These sheets make the 42 mm stator stack of a small servo motor; 1.68 million are needed a year.
- Rotor inside: ten magnet poles, 43.2 mm across, up to 6,000 rpm, which makes 500 Hz in the iron.
- Aluminium frame outside: 74 mm bore, to be shrunk on. The fit must carry 8.4 N m when hot.
- Two pins of 2.5 mm, parallel to x, reach in from the frame as a back-up. One lies at y=-7.7 with its tip at x=34.7; the other is half a turn away.
- Twelve coils, one centred at 108° from x. Each has 42 turns of wire, 0.78 mm over the enamel, on 0.9 mm of insulation.
- Once in place, neighbouring coils are 0.6 mm apart, and they must still be wound by machine.

The sheet has to carry flux at 500 Hz and still let a machine wind coils that end up 0.6 mm apart. It is stamped from 0.5 mm M400-50A in a progressive die, which 1.68 million pieces a year pay for.

The coils can't be wound in a closed ring. The yoke is therefore sheared between the teeth, up to a small relief slot, behind which a hinge of 0.6 mm stays. Eleven joints bend; the twelfth is cut through and ends in a groove for a weld. The stack opens into a chain, is wound, and closes again.

The 44.2 mm bore leaves an air gap of 0.5 mm. The teeth are 5.6 mm wide, and their shoes leave mouths of 2.2 mm. The outside is 74.1 mm, so the frame grips it with 0.1 mm. Two notches with flat floors clear the pins' tips by 0.1 mm.

The model, in CadQuery:

```python
"""Stator lamination. Twelve teeth in a chain: the yoke is sheared between them, up to a relief behind which a thin hinge stays.

It is drawn with a tooth on the x axis. In the motor it is turned by 108 degrees about z, which brings the teeth to the coils and the notches to the pins.
"""

import cadquery as cq
from math import cos, radians, sin, tan

BODY = 79.4
DOWEL_D = 2.5
STATOR_PIN_Y = -7.7
STATOR_PIN_L = 5
STATOR_D = 74
SHRINK = 0.1
TEETH = 12
TOOTH_ANGLE = 108
LAMINATION_T = 0.5
STATOR_BORE, TOOTH_W, SHOE_AT, YOKE_AT, SLOT_MOUTH, SLOT_R = 44.2, 5.6, 23.2, 32.8, 2.2, 0.3
HINGE_T, HINGE_L, RELIEF_W, JOINT_GAP, SEAM_D = 0.6, 2, 0.5, 0.02, 2.4
KEY_PLAY = 0.1


def lean(length, angle):
    """How far a line at that angle to the x axis rises over a length."""
    return length * tan(radians(angle))


def turned(point, angle):
    """The point, turned about the origin."""
    (x, y), a = point, radians(angle)
    return x * cos(a) - y * sin(a), x * sin(a) + y * cos(a)


HALF_PITCH = 180 / TEETH
SLOT_ROOT, STATOR_R = YOKE_AT / cos(radians(HALF_PITCH)), (STATOR_D + SHRINK) / 2
RELIEF_AT = STATOR_R - HINGE_T - RELIEF_W / 2
HINGE_ANGLES = [HALF_PITCH * (2 * k + 1) for k in range(TEETH - 1)]
NOTCH_W, NOTCH_R, NOTCH_AT = DOWEL_D + KEY_PLAY, 0.5, BODY / 2 - STATOR_PIN_L - KEY_PLAY
NOTCH_ANGLES = [angle - TOOTH_ANGLE for angle in (0, 180)]


def slot_flank():
    """Corners of one side of a slot that lies on the x axis: from the bore past shoe and tooth to the yoke."""
    mouth = (SHOE_AT, lean(SHOE_AT, HALF_PITCH) - SLOT_MOUTH / 2 / cos(radians(HALF_PITCH)))
    corners = [turned(p, -HALF_PITCH) for p in (mouth, (SHOE_AT, TOOTH_W / 2), (YOKE_AT, TOOTH_W / 2))]
    return [(STATOR_BORE / 2 - 1, -SLOT_MOUTH / 2), *corners]


def slot_outline():
    side = slot_flank()
    points = [*side, (SLOT_ROOT, 0), *[(x, -y) for x, y in side[::-1]]]
    return (
        cq.Sketch()
        .polygon([*points, points[0]])
        .vertices(">>Y[0] or >>Y[1] or >>Y[-2] or >>Y[-1]")
        .fillet(SLOT_R)
        .reset()
    )


def joint(length):
    """The shear cut on the x axis, from the slot outwards."""
    return (
        cq.Workplane("XY", origin=(YOKE_AT, 0, 0))
        .box(length, JOINT_GAP, LAMINATION_T, centered=(False, True, False))
    )


def cut_at(body, tool, angles):
    for angle in angles:
        body = body.cut(tool.rotate((0, 0, 0), (0, 0, 1), angle))
    return body


slot = cq.Workplane("XY").placeSketch(slot_outline()).extrude(LAMINATION_T)
hinge = (
    cq.Workplane("XY")
    .center(RELIEF_AT, 0)
    .slot2D(HINGE_L, RELIEF_W, 90)
    .extrude(LAMINATION_T)
    .union(joint(RELIEF_AT - YOKE_AT))
)
seam = (
    cq.Workplane("XY")
    .center(STATOR_R, 0)
    .circle(SEAM_D / 2)
    .extrude(LAMINATION_T)
    .union(joint(STATOR_R - YOKE_AT))
)
notch = (
    cq.Workplane("XY", origin=(NOTCH_AT, STATOR_PIN_Y, 0))
    .box(STATOR_PIN_L, NOTCH_W, LAMINATION_T, centered=(False, True, False))
    .edges("|Z")
    .fillet(NOTCH_R)
)

lamination = (
    cq.Workplane("XY")
    .circle(STATOR_R)
    .circle(STATOR_BORE / 2)
    .extrude(LAMINATION_T)
)
lamination = cut_at(lamination, slot, [HALF_PITCH * (2 * k + 1) for k in range(TEETH)])
lamination = cut_at(lamination, hinge, HINGE_ANGLES)
lamination = cut_at(lamination, seam, [-HALF_PITCH])
lamination = cut_at(lamination, notch, NOTCH_ANGLES)

result = lamination
```
